Take torque from a motor-driven wheel or a handwheel, and drive an 87-tooth spur wheel of module 2.5 on an axis 140 mm away. Along the shaft from the gear case's rear face lie a 6205 bearing at 14 to 29 mm, the driven wheel at 48 to 78, the motor-driven wheel's 35 mm bore at 94 to 128 with a 10 × 8 × 28 key, a spacer, a 6206 bearing at 142 to 158, a 30 mm lip seal at 170 to 177, a coupling collar of 26 mm bore at 206 to 226 with an 8 × 7 × 18 key, and the loose handwheel's 26.06 mm bush, kept on by a 6 mm washer that seats at 279 and an M20 nut. A clutch limits the torque to 27 N·m, at 111 rpm in both directions; 20 are needed a year.

The centre distance fixes the pinion: 2 × 140 / 2.5 − 87 = 25 teeth. I cut it in one piece with the shaft, from 42CrMo4, and induction-harden the teeth. They are 34 mm long, 2 mm more than the wheel at each end.

Beside the pinion the shaft is 32 and 44 mm thick. Both are below the teeth's 56.25 mm root, so the hob runs out freely. The 44 mm part is also the shoulder for the motor-driven wheel.

From there the steps fall toward the handwheel, through 35, 30 and 26 mm to M20, so that the wheel and all that follows it slide on from that end. The 35 mm seat ends 1 mm inside the wheel's hub, which lets the spacer bear on the hub and not on the shaft.

Strength does not set the sizes. At the 26 mm journal the shear is 16 × 27,300 / (π × 25.95³) = 8 MPa, before the keyway's effect. The bearing seats are ground.

The lip seal slides on from the handwheel's end and meets the shoulder at 206 mm, where the shaft steps up from 25.95 to 29.95 mm. A sharp edge there can cut its lip, so I give it a 20° lead-in down to 27.5 mm diameter, 3.4 mm long; the rest of the shoulder still stops the coupling collar.

The part in FreeCAD (millimetres):

```python
"""Layshaft."""

import math
import FreeCAD as App
import Part
from FreeCAD import Vector


def sin(angle):
    return math.sin(math.radians(angle))


def cos(angle):
    return math.cos(math.radians(angle))


YOKE_S = 1734
YOKE_L = 408
CASE_S = YOKE_S + YOKE_L
FAST_AT = 100
FAST_W = 22
FAST_BORE = 35
SLOW_MODULE = 2.5
SLOW_PINION = 25
SLOW_AT = 48
SLOW_W = 30
SLOW_TEETH = (SLOW_AT - 2, SLOW_AT + SLOW_W + 2)
FAST_KEY = (10, 8, 28)
WHEEL_KEY = (8, 7, 18)
FAST_KEY_AT = FAST_AT + FAST_W / 2
FAST_HUB = (-6, FAST_W + 6)
LAY_NECK_D = 32
LAY_COLLAR_D = 44
BACKLASH = 0.2
BALL = {"6008": (40, 68, 15), "6204": (20, 47, 14), "6205": (25, 52, 15), "6206": (30, 62, 16)}  # sealed on the gears' side and greased, as they run above the oil
LAY_SEAL = (30, 42, 7)
SEAL_LEAD_IN = (27.5, 3.4)  # small diameter and length of the cone that spreads the seal's lip
REAR_SEAT = 14
FRONT_SEAT = 142
WHEEL_S = 2366
WHEEL_HUB_L = 54
WHEEL_SEAT_D = 26
WHEEL_PLAY = 0.05
WHEEL_THREAD_L = 32
WHEEL_AT = WHEEL_S - CASE_S
WHEEL_JOURNAL_END = WHEEL_HUB_L + 1
DOG_AT = -18
DOG_L = 20
DOG_KEY_AT = WHEEL_AT + DOG_AT + DOG_L / 2
WHEEL_THREAD = (WHEEL_AT + WHEEL_JOURNAL_END + 5, WHEEL_AT + WHEEL_JOURNAL_END + WHEEL_THREAD_L)
CHAMFER = 1
BALL_GRIP = 0.01


def turned(profile):
    """Revolves corners (radius, z) about z."""
    points = [Vector(r, 0, z) for r, z in profile]
    face = Part.Face(Part.makePolygon(points + points[:1]))
    return face.revolve(Vector(0, 0, 0), Vector(0, 0, 1), 360)


def shaft_profile(start, steps, edge=CHAMFER):
    """From start through steps (diameter, end), chamfered at both ends."""
    first, (last, end) = steps[0][0], steps[-1]
    profile = [(0, start), (first / 2 - edge, start), (first / 2, start + edge)]
    for (d, z), (next_d, _) in zip(steps, steps[1:]):
        profile += [(d / 2, z), (next_d / 2, z)]
    return profile + [(last / 2, end - edge), (last / 2 - edge, end), (0, end)]


def key_depth(key):
    return {7: 4, 8: 5, 10: 6, 14: 9, 18: 11}[key[1]]


def key_seat(d, key, middle):
    """The DIN 6885 seat on a shaft's +x side."""
    width, height, length = key
    x, r = d / 2 - key_depth(key), width / 2
    low, high = middle - length / 2 + r, middle + length / 2 - r
    seat = Part.Wire([
        Part.LineSegment(Vector(x, r, low), Vector(x, r, high)).toShape(),
        Part.Arc(Vector(x, r, high), Vector(x, 0, high + r), Vector(x, -r, high)).toShape(),
        Part.LineSegment(Vector(x, -r, high), Vector(x, -r, low)).toShape(),
        Part.Arc(Vector(x, -r, low), Vector(x, 0, low - r), Vector(x, r, low)).toShape(),
    ])
    return Part.Face(seat).extrude(Vector(height, 0, 0))


def teeth(module, count, z0, z1):
    """A 20 degree involute spur gear with a tooth on +x."""
    pitch = module * count / 2
    base, root, tip = pitch * cos(20), pitch - 1.25 * module, pitch + module

    def unrolled(r):
        pressure = math.acos(min(base / r, 1))
        return math.degrees(math.tan(pressure) - pressure)

    def flank(r, k, side):
        angle = 360 * k / count + side * (90 / count - math.degrees(BACKLASH / 4 / pitch) + unrolled(pitch) - unrolled(r))
        return Vector(r * cos(angle), r * sin(angle), z0)

    low = max(base, root)
    middle = (low + tip) / 2
    edges = []
    for k in range(count):
        if low > root:
            edges.append(Part.LineSegment(flank(root, k, -1), flank(low, k, -1)).toShape())
        edges.append(Part.Arc(flank(low, k, -1), flank(middle, k, -1), flank(tip, k, -1)).toShape())
        edges.append(Part.LineSegment(flank(tip, k, -1), flank(tip, k, 1)).toShape())
        edges.append(Part.Arc(flank(tip, k, 1), flank(middle, k, 1), flank(low, k, 1)).toShape())
        if low > root:
            edges.append(Part.LineSegment(flank(low, k, 1), flank(root, k, 1)).toShape())
        edges.append(Part.LineSegment(flank(root, k, 1), flank(root, k + 1, -1)).toShape())
    return Part.Face(Part.Wire(edges)).extrude(Vector(0, 0, z1 - z0))


def layshaft_blank(toothed):
    """toothed is the diameter where the pinion stands."""
    return shaft_profile(REAR_SEAT, [(BALL["6205"][0] + BALL_GRIP, REAR_SEAT + BALL["6205"][2]), (LAY_NECK_D, SLOW_TEETH[0]), (toothed, SLOW_TEETH[1]), (LAY_COLLAR_D, FAST_AT + FAST_HUB[0]),
                                     (FAST_BORE - 0.02, FAST_AT + FAST_HUB[1] - 1), (BALL["6206"][0] + BALL_GRIP, FRONT_SEAT + BALL["6206"][2]), (LAY_SEAL[0] - 0.05, WHEEL_AT + DOG_AT),
                                     (WHEEL_SEAT_D - WHEEL_PLAY, WHEEL_AT + WHEEL_JOURNAL_END), (16.4, WHEEL_THREAD[0]), (20, WHEEL_THREAD[1])])


def led_in(profile):
    """Cones the edge of the shoulder over which the lip seal slides on."""
    r, z = (LAY_SEAL[0] - 0.05) / 2, WHEEL_AT + DOG_AT
    d, length = SEAL_LEAD_IN
    edge = profile.index((r, z))
    return profile[:edge] + [(r, z - length), (d / 2, z)] + profile[edge + 1:]


shaft = turned(led_in(layshaft_blank(SLOW_MODULE * (SLOW_PINION - 4))))
shaft = shaft.fuse(teeth(SLOW_MODULE, SLOW_PINION, *SLOW_TEETH)).removeSplitter()
shaft = shaft.cut(key_seat(FAST_BORE, FAST_KEY, FAST_KEY_AT))
shaft = shaft.cut(key_seat(WHEEL_SEAT_D, WHEEL_KEY, DOG_KEY_AT))

result = shaft
Part.show(result)
```
